A servo motor hangs from its machine by this part, which also carries the output bearing and seal. z = 0 is the mounting face, positive toward the machine.

- Machine: 130 mm square face, pilot 110 h7 to z = 5, four M8 bolts on a 145 mm circle at 45°.
- Motor housing: ends at z = -14 with a 121 mm bore, 6.5 mm deep; the joint takes a 118 x 2 O-ring.
- Four M5 screws at (35, -58) mm and its quarter turns pull the housing on from the machine's side. Head and washer are 6.2 mm high and must stay below z = 0.
- Bearing: steel ring 52 x 15 mm, from z = -23 to -8, clamped by a flat plate with four M4 screws on a 62 mm circle, the first at 22.5°.
- Seal: 40 x 7 mm, from z = -2.5 to 4.5.
- Shaft: 25 mm in the bearing, with a circlip from z = -8 to -6.8. The circlip is set from the machine's side before the seal goes in, and is about 34 mm across when opened over the shaft.
- Loads: 720 N radial and 290 N outward at the bearing, 22 N m of reaction.
- Up to 90 °C, oil and coolant. 6,000 yearly.

The shape is a thick hub and flange joined by a thin web, which suits gravity die casting in A356 with the fits turned afterwards. A 5 mm web lies between cored pockets. Behind the web, eight ribs tie the hub to the spigot ring, and every second rib carries a boss for a clamp screw.

The bearing seat is 51.98 mm, a light press. By 90 °C aluminium outgrows the steel ring by about 0.04 mm and the press is gone, so the clamp has to hold the ring. I therefore end the hub at z = -22.85: the ring stands 0.15 mm proud and the plate reaches it first.

The M5 heads lie in recesses 8.2 mm deep, 2 mm under the face, with 5.8 mm of metal below them. The O-ring groove is 1.5 mm deep in the spigot and squeezes the 2 mm cord by a quarter.

CAD program (CadQuery, mm):

```python
"""Front shield."""

import math
import cadquery as cq

FRAME = 130
FACE_Z = 195  # mounting face in the motor's heights, which FRONT_BEARING_Z and SEAL_Z share; the part is drawn with it at z = 0
FLANGE_T = 14
FLANGE_R = 22
PILOT_D, PILOT_H = 110, 5  # h7 spigot of the 130 servo flange
MOUNT_PCD, MOUNT_D = 145, 9  # four M8 bolts
TIE_AT = (35, -58)  # case screw, repeated on each face
TIE_HOLE = 5.5
RECESS_W, RECESS_DEPTH = 12, 8.2
SHIELD_STOCK = 1.2
DRAFT_OUT, DRAFT_IN = 1.5, 2.5
CAST_R, POCKET_CORNER = 1.6, 3
RIB_T, RIBS = 3.5, 8
SPIGOT_D, SPIGOT_ID, SPIGOT_H = 121, 111, 6
SPIGOT_PLAY = 0.04  # H7/g6, turned to gauge
ORING_BORE = 118
ORING_GROOVE = 2.5
ORING_AT = 2.75  # from the shield's face
LEAD_IN = 0.5
FRONT_WEB = (-3, 2)
DISH_RADII, DISH_RIB = (26, 48), 5  # four pockets in the pilot
FRONT_HUB_D = 61
FEED_LID_Z = 2.5
FRONT_BEARING = (25, 52, 15)  # 6205
FRONT_BEARING_Z = 172
SEAT_FIT = 0.02  # N7, for the locating bearing
RETAINER_PCD, RETAINER_BOSS_D, RETAINER_THREAD_L = 62, 12, 10
RING_PROUD = 0.15  # of the hub, so that the retainer bears on the ring first
SEAL = (25, 40, 7)  # DIN 3760 AS; its sprung lip faces outward, to keep a gearbox's oil out of the motor
SEAL_Z = 192.5
SEAL_LAND_D, BEARING_RELIEF_D, BEARING_RELIEF_H = 36, 45, 2
PITCH = {3: 0.5, 4: 0.7, 5: 0.8, 6: 1}  # ISO coarse threads
TAP_DRILL = {3: 2.5, 4: 3.3, 5: 4.2, 6: 5}
DRILL_POINT = 140


def lean(height, angle):
    return height * math.tan(math.radians(angle))


def polar(radius, angle):
    return radius * math.cos(math.radians(angle)), radius * math.sin(math.radians(angle))


def quarters(x, y):
    return [(x, y), (-y, x), (-x, -y), (y, -x)]


def turned(corners):
    """Something round, from its half section as (radius, height); a corner with a third number is rounded by it."""
    points = [c[:2] for c in corners]
    flat = cq.Sketch().polygon([*points, points[0]])
    for c in corners:
        if len(c) > 2:
            flat = flat.reset().vertices(cq.selectors.NearestToPointSelector((c[0], c[1], 0))).fillet(c[2])
    return cq.Workplane("XZ").placeSketch(flat.reset()).revolve()


def drilled_depth(d, thread_length):
    return thread_length + 3 * PITCH[d]


def tapped_hole(d, length):
    """A blind thread with its drilled run-out, going down from the origin."""
    r, deep = TAP_DRILL[d] / 2, drilled_depth(d, length)
    return turned([(0, 0), (d / 2, 0), (d / 2, -length), (r, -length), (r, -deep), (0, -deep - lean(r, 90 - DRILL_POINT / 2))])


TIE_POINTS = quarters(*TIE_AT)
MOUNT_POINTS = quarters(*polar(MOUNT_PCD / 2, 45))
SPIGOT_R = (SPIGOT_D - SPIGOT_PLAY) / 2
FRONT_SEAT = FRONT_BEARING_Z + FRONT_BEARING[2] - FACE_Z  # the shoulder that the front bearing stops on
FRONT_HUB_END = FRONT_BEARING_Z + RING_PROUD - FACE_Z
FRONT_SEAT_R = (FRONT_BEARING[1] - SEAT_FIT) / 2
RETAINER_POINTS = quarters(*polar(RETAINER_PCD / 2, 180 / RIBS))  # on every second rib
SEAL_SEAT = SEAL_Z - FACE_Z


def spigot_line(face, way):
    """From the spigot's end to the shield's face."""
    end = face + way * SPIGOT_H
    return [(SPIGOT_R - LEAD_IN, end), (SPIGOT_R, end - way * LEAD_IN), (SPIGOT_R, face)]


def faced_off(line, way):
    """What the lathe takes off outside a line that ends on a flat face."""
    return turned([*line, (FRAME, line[-1][1]), (FRAME, line[0][1] + way), (line[0][0], line[0][1] + way)])


def bored_out(line):
    return turned([(0, line[0][1]), *line, (0, line[-1][1])])


def oring_groove(z):
    low, high = z - ORING_GROOVE / 2, z + ORING_GROOVE / 2
    return turned([(ORING_BORE / 2, low), (SPIGOT_D / 2, low), (SPIGOT_D / 2, high), (ORING_BORE / 2, high)])


PILOT_LINE = [(PILOT_D / 2 - LEAD_IN, PILOT_H), (PILOT_D / 2, PILOT_H - LEAD_IN), (PILOT_D / 2, 0)]
FRONT_BORE_LINE = [
    (FRONT_SEAT_R + LEAD_IN, FRONT_HUB_END), (FRONT_SEAT_R, FRONT_HUB_END + LEAD_IN), (FRONT_SEAT_R, FRONT_SEAT),
    (BEARING_RELIEF_D / 2, FRONT_SEAT), (BEARING_RELIEF_D / 2, FRONT_SEAT + BEARING_RELIEF_H),
    (SEAL_LAND_D / 2, FRONT_SEAT + BEARING_RELIEF_H), (SEAL_LAND_D / 2, SEAL_SEAT)]
SEAL_BORE_LINE = [(SEAL[1] / 2 + lean(1, 20), PILOT_H), (SEAL[1] / 2, PILOT_H - 1), (SEAL[1] / 2, SEAL_SEAT)]


def pockets(inner, outer, depth, ribs, rib, bosses=None):
    """Cored pockets between a hub, a rim and their ribs, going up from z = 0. bosses: (pitch circle, diameter) of four on the ribs."""
    flat = cq.Sketch().circle(outer).circle(inner, mode="s")
    for i in range(ribs // 2):  # each bar makes two opposite ribs
        flat = flat.rect(2 * outer + 4, rib, angle=i * 360 / ribs, mode="s")
    if bosses:
        pcd, d = bosses
        flat = flat.push(quarters(pcd / 2, 0)).circle(d / 2, mode="s").reset()
    flat = flat.vertices().fillet(POCKET_CORNER).reset()
    return (
        cq.Workplane("XY")
        .placeSketch(flat)
        .extrude(depth, taper=DRAFT_IN)
        .faces(">Z").edges().fillet(CAST_R)
        .rotate((0, 0, 0), (0, 0, 1), 180 / ribs)
    )


def front_shield_casting():
    stock = SHIELD_STOCK
    back, end, top, foot = -FLANGE_T - stock, -FLANGE_T - SPIGOT_H, PILOT_H + stock, FRONT_HUB_END - stock
    seat, land = FRONT_BEARING[1] / 2 - stock, SEAL_LAND_D / 2 - stock
    rim, hub, spigot, pilot = SPIGOT_ID / 2, FRONT_HUB_D / 2, SPIGOT_D / 2 + stock, PILOT_D / 2 + stock

    flange = (
        cq.Workplane("XY", origin=(0, 0, back))
        .placeSketch(cq.Sketch().rect(FRAME, FRAME).vertices().fillet(FLANGE_R).reset())
        .extrude(FLANGE_T + 2 * stock, taper=DRAFT_OUT)
        .cut(cq.Workplane("XY").circle(spigot).extrude(FRAME, both=True))
    )
    body = turned([
        (seat, foot), (hub - 0.3, foot), (hub, end), (spigot, end), (spigot + 0.15, back, CAST_R), (spigot + 2, back),
        (spigot + 2, stock), (pilot + 0.15, stock, CAST_R), (pilot, top), (0, top), (0, FEED_LID_Z), (land - 0.5, FEED_LID_Z, CAST_R),
        (land, FRONT_SEAT - stock), (seat - 0.7, FRONT_SEAT - stock, CAST_R)])
    bosses = (
        cq.Workplane("XY", origin=(0, 0, end))
        .pushPoints(RETAINER_POINTS)
        .circle(RETAINER_BOSS_D / 2 - 0.2)
        .extrude(foot - end, taper=DRAFT_IN)
    )
    cores = pockets(hub + 2, rim, FRONT_WEB[0] - end, RIBS, RIB_T, (RETAINER_PCD, RETAINER_BOSS_D))
    dishes = pockets(*DISH_RADII, top - FRONT_WEB[1], 4, DISH_RIB)
    casting = (
        flange.union(body)
        .union(bosses)
        .cut(cores.translate((0, 0, end)))
        .cut(dishes.rotate((0, 0, 0), (1, 0, 0), 180).translate((0, 0, top)))
    )
    recess = (
        cq.Workplane("XY", origin=(0, 0, stock))
        .center(TIE_AT[0], TIE_AT[1] - RECESS_W / 2)
        .slot2D(2 * RECESS_W, RECESS_W, 90)
        .extrude(-RECESS_DEPTH - stock, taper=DRAFT_IN)
    )
    for i in range(4):
        casting = casting.cut(recess.rotate((0, 0, 0), (0, 0, 1), 90 * i))
    return casting


shield = (
    front_shield_casting()
    .intersect(
        cq.Workplane("XY", origin=(0, 0, FRONT_HUB_END))
        .rect(2 * FRAME, 2 * FRAME)
        .extrude(PILOT_H - FRONT_HUB_END)
    )
    .cut(faced_off(PILOT_LINE, 1))
    .cut(faced_off(spigot_line(-FLANGE_T, -1), -1))
    .cut(oring_groove(-FLANGE_T - ORING_AT))
    .cut(bored_out(FRONT_BORE_LINE))
    .cut(bored_out(SEAL_BORE_LINE))
    .copyWorkplane(cq.Workplane("XY", origin=(0, 0, PILOT_H)))
    .pushPoints(MOUNT_POINTS)
    .hole(MOUNT_D)
    .pushPoints(TIE_POINTS)
    .hole(TIE_HOLE)
)
retainer_hole = tapped_hole(4, RETAINER_THREAD_L).rotate((0, 0, 0), (1, 0, 0), 180)
for x, y in RETAINER_POINTS:
    shield = shield.cut(retainer_hole.translate((x, y, FRONT_HUB_END)))

result = shield
```
